Shampoo and conditioner stand in two soft plastic bottles inside a washing machine for hair. Staff change them by hand through a hatch in front. We need something that keeps both upright and in place while pumps draw from them.

The bottles are 70 mm across and 130 mm tall. They stand on a flat tray, 90 mm apart between centres. Take the line through their centres as x = 0, with the hatch toward negative x. The tray has two M4 threads at x = 68, 60 mm to each side of the middle. A guard wall stands behind at x = 83, and side walls 116 mm from the middle.

Spills of shampoo and water are certain. A full bottle weighs about half a kilo. Staff should need one hand and no tool.

The bottles stand on the tray already, so the rack only has to stop them tipping and walking forward. It is one strip of 2 mm stainless 304, laser-cut and folded twice into a foot, a back and a shelf. Stainless, because shampoo will lie on it.

The shelf is at 85 mm, about two thirds of the bottle's height. It has two round cut-outs of 71 mm, open toward the hatch. The shelf's edge runs 15 mm past the bottles' centres, and between its rounded corners each mouth is 67 mm wide. A soft 70 mm bottle is pushed through with one hand and doesn't slide out by itself.

That hand passes the shelf's front edge, so all six corners there are rounded to 3 mm, and every edge of the strip is deburred before folding. With sharp corners, an edge 12 mm past the centres would give the same mouths, but they would end in four points of 70° that can cut. Rounded at 12 mm, the mouths would open to 69 mm and barely hold a 70 mm bottle, hence the 15 mm.

The foot points away from the bottles, with two 4.5 mm holes on the tray's threads, and ends at x = 79, clear of the guard. At 184 mm the rack leaves 11.5 mm of metal outside each cut-out and 19 mm between them.

CAD program (CadQuery, mm):

```python
"""Bottle rack."""

import cadquery as cq

SHEET_T = 2
BOTTLE_Y = 45
BOTTLE_D = 70
CLEAR = {3: 3.4, 4: 4.5, 5: 5.5, 6: 6.6, 8: 9}
SIDES = (-1, 1)

back, shelf = BOTTLE_D / 2 + 18, 85
t = SHEET_T / 2


def bends(*points):
    """The edges across the sheet at two corners of its section."""
    a, b = [cq.selectors.NearestToPointSelector((x, 0, z)) for x, z in points]
    return a + b


rack = (
    cq.Workplane("XZ")
    .polyline([
        (back + 26, 0),
        (back - t, 0),
        (back - t, shelf - t),
        (-15, shelf - t),
        (-15, shelf + t),
        (back + t, shelf + t),
        (back + t, SHEET_T),
        (back + 26, SHEET_T),
    ])
    .close()
    .extrude(BOTTLE_Y + BOTTLE_D / 2 + 12, both=True)
    .edges(bends((back + t, SHEET_T), (back - t, shelf - t)))
    .fillet(SHEET_T)
    .edges(bends((back - t, 0), (back + t, shelf + t)))
    .fillet(2 * SHEET_T)
)

bottles = (
    cq.Workplane("XY", origin=(0, 0, shelf - 5))
    .pushPoints([(0, s * BOTTLE_Y) for s in SIDES])
    .circle((BOTTLE_D + 1) / 2)
    .extrude(10)
)
rack = rack.cut(bottles)
rack = rack.edges("|Z").edges("<X").fillet(3)  # hands pass these corners; every edge is deburred too

screws = (
    cq.Workplane("XY")
    .pushPoints([(68, s * 60) for s in SIDES])
    .circle(CLEAR[4] / 2)
    .extrude(SHEET_T)
)
result = rack.cut(screws)
```
